All the electrics of a motion platform are built up on one plate at the bench, then screwed to the machine's base as a unit. 100 a year.

Datum: plate centre. Devices on top:
- Six servo drives at x = ±24, ±72, ±120: M4 at (x − 12, 155) and (x + 12, −5).
- Braking resistor: M4 at (±76, 184).
- Rails: M4 at (−159, −85), (41, −85), (±184, −32) and (±184, 38).
- Earth bar: M4 at (−123, −22) and (−17, −22). Its screws must earth the plate.
- Control card: M3 at (108 ± 40, −80 ± 55), on spacers with 6 mm studs.

M4 screws reach up to 7 mm in. The base has M6 threads at (±222, 0) and (±60, −180). Cable clamps round the plate leave a hexagon 421 across flats, its corners on the x axis. The drives give off heat.

The screw at (±222, 0) needs metal in the hexagon's corners, so the plate takes the same shape as its room: 410 across flats, 5.5 mm clear of the clamps, with corners rounded to 10. That leaves about 9 mm outside the corner screw holes.

It is 8 mm 6061-T6. The M4 screws reach 7 mm in, so they hold in the plate itself and don't touch the base. No nuts are needed underneath, and the plate lies flat, which helps it pass the drives' heat on. It weighs about 3 kg, light enough to lift in with everything fitted.

The outline and the four 6.6 clearance holes for the M6 screws are laser cut. The 22 M4 and four M3 threads are drilled, 3.3 and 2.5, and tapped: holes so small don't laser cut cleanly through 8 mm. The plate stays bare. An anodised or painted surface would insulate, and the earth bar's screws have to make contact with it.

The part in build123d (millimetres):

```python
"""Mounting plate."""

from build123d import *

CLEAR = {3: 3.4, 4: 4.5, 5: 5.5, 6: 6.6, 8: 9, 10: 11, 12: 13.5}  # ISO 273, medium


def corners(x, y):
    return [(x, y), (-x, y), (-x, -y), (x, -y)]


PLATE_T = 20
BASE_TOP = 2 * PLATE_T
TRAY_OUT, TRAY_T, TRAY_R = 205, 8, 10  # mounting plate
TRAY_Z = BASE_TOP + TRAY_T
TRAY_SCREWS = [(-222, 0), (222, 0), (-60, -180), (60, -180)]
DRIVE_Y = 75
DRIVE_X = (-24, 24, 120, 72, -72, -120)
DRIVE_HOLES = [(-12, 80), (12, -80)]
RAIL_X = -59
RAIL_Y = -85
RAIL_HOLES = (-100, 100)
SIDE_RAIL_AT = (184, 3)
SIDE_RAIL_HOLES = (-35, 35)
RESISTOR_Y = 184
RESISTOR_HOLES = (-76, 76)
EARTH_BAR_AT = Pos(-70, -22, TRAY_Z)
EARTH_BAR_HOLES = [(-53, 0), (53, 0)]
CARD_AT = (108, -80)
CARD_HOLES = corners(40, 55)


def point(place, x=0, y=0, z=0):
    return (place * Pos(x, y, z)).position


def in_plan(places, spots=((0, 0),)):
    return [tuple(point(place, *spot))[:2] for place in places for spot in spots]


SIDE_RAILS = {side: Pos(side * SIDE_RAIL_AT[0], SIDE_RAIL_AT[1], TRAY_Z) * Rot(0, 0, 90) for side in (-1, 1)}
DRIVE_SCREWS = [(x + u, DRIVE_Y + v) for x in DRIVE_X for u, v in DRIVE_HOLES] + [(u, RESISTOR_Y) for u in RESISTOR_HOLES]
RAIL_SCREWS = [(RAIL_X + u, RAIL_Y) for u in RAIL_HOLES] + in_plan(SIDE_RAILS.values(), [(u, 0) for u in SIDE_RAIL_HOLES])
EARTH_BAR_SCREWS = in_plan([EARTH_BAR_AT], EARTH_BAR_HOLES)
TRAY_M4 = DRIVE_SCREWS + RAIL_SCREWS + EARTH_BAR_SCREWS
TRAY_M3 = [(CARD_AT[0] + u, CARD_AT[1] + v) for u, v in CARD_HOLES]


def discs(spots, diameter, plane=Plane.XY):
    with BuildSketch(plane) as sketch:
        with Locations(*spots):
            Circle(diameter / 2)
    return sketch.sketch


def hexagon(flats, plane=Plane.XY):
    with BuildSketch(plane) as sketch:
        RegularPolygon(flats / 2, 6, major_radius=False)
    return sketch.sketch


with BuildPart() as plate:
    extrude(hexagon(2 * TRAY_OUT), TRAY_T)
    fillet(plate.edges().filter_by(Axis.Z), TRAY_R)
    for spots, diameter in ((TRAY_SCREWS, CLEAR[6]), (TRAY_M4, 4), (TRAY_M3, 3)):
        extrude(discs(spots, diameter), TRAY_T, mode=Mode.SUBTRACT)

result = plate.part
```
